- Upright body of the stand under a heavy handling robot; it joins a foot plate to a top plate.
- Heights from the floor: foot plate's upper face 25.4 mm, top plate's underside 513.9 mm.
- The top plate is 1,040 mm across. Twelve M24 screws on an 800 mm circle come through it and end up to 2 mm below.
- The foot plate is anchored on a 1,100 mm circle, with 44 mm washers that need room for a socket.
- Six upright ribs, 60° apart, will brace the body from outside.
- Loads at the top: 30 kN of weight, 55 kN m tipping in any direction, 19 kN m of twist.
- The top may tilt 0.1 mrad at most, since the tool works 3.1 m out.
- Factory floor, oil and dust. 600 a year.

The load may tip the stand any way, so a round shell suits it: it is equally stiff all round. It has to stand between the two bolt circles. At 900 mm outside it leaves 78 mm to the anchors' washers and about 25 mm to the screws inside.

The wall is 12.7 mm S235. Tipping puts only 55 kN m / (π × 444² × 12.7 mm³) = 7 MPa on it, so strength does not decide. Tilt is the closer limit: over 488.5 mm of height the bare shell gives about 0.04 mrad, or 0.12 mm at 3.1 m, and the ribs lower that further. The rest of the 0.1 mrad is left to the two plates.

A plain strip is laser-cut and rolled, which needs no tooling of its own. The edges meet with a 0.2 mm gap, and one upright weld closes it. Both ends are cut square, to stand flat between the plates.

CAD program (FreeCAD, mm):

```python
"""Pedestal shell. It stands on z = 0, the foot plate's upper face, 25.4 above the floor."""

import math
import FreeCAD as App
import Part
from FreeCAD import Vector

PEDESTAL_HEIGHT = 550

FOOT_T = 25.4
TOP_T = 38.1
TOP_SEAT = 2
SHELL_D, SHELL_T, SHELL_GAP = 900, 12.7, 0.2
SHELL_HEIGHT = PEDESTAL_HEIGHT + TOP_SEAT - FOOT_T - TOP_T


def sleeve_section(bore, outside, start, end):
    points = [(bore / 2, start), (outside / 2, start), (outside / 2, end), (bore / 2, end)]
    return Part.Face(Part.makePolygon([Vector(r, 0, z) for r, z in points + points[:1]]))


section = sleeve_section(SHELL_D - 2 * SHELL_T, SHELL_D, 0, SHELL_HEIGHT)
result = section.revolve(Vector(0, 0, 0), Vector(0, 0, -1), 360 - math.degrees(2 * SHELL_GAP / (SHELL_D - SHELL_T)))
Part.show(result)
```
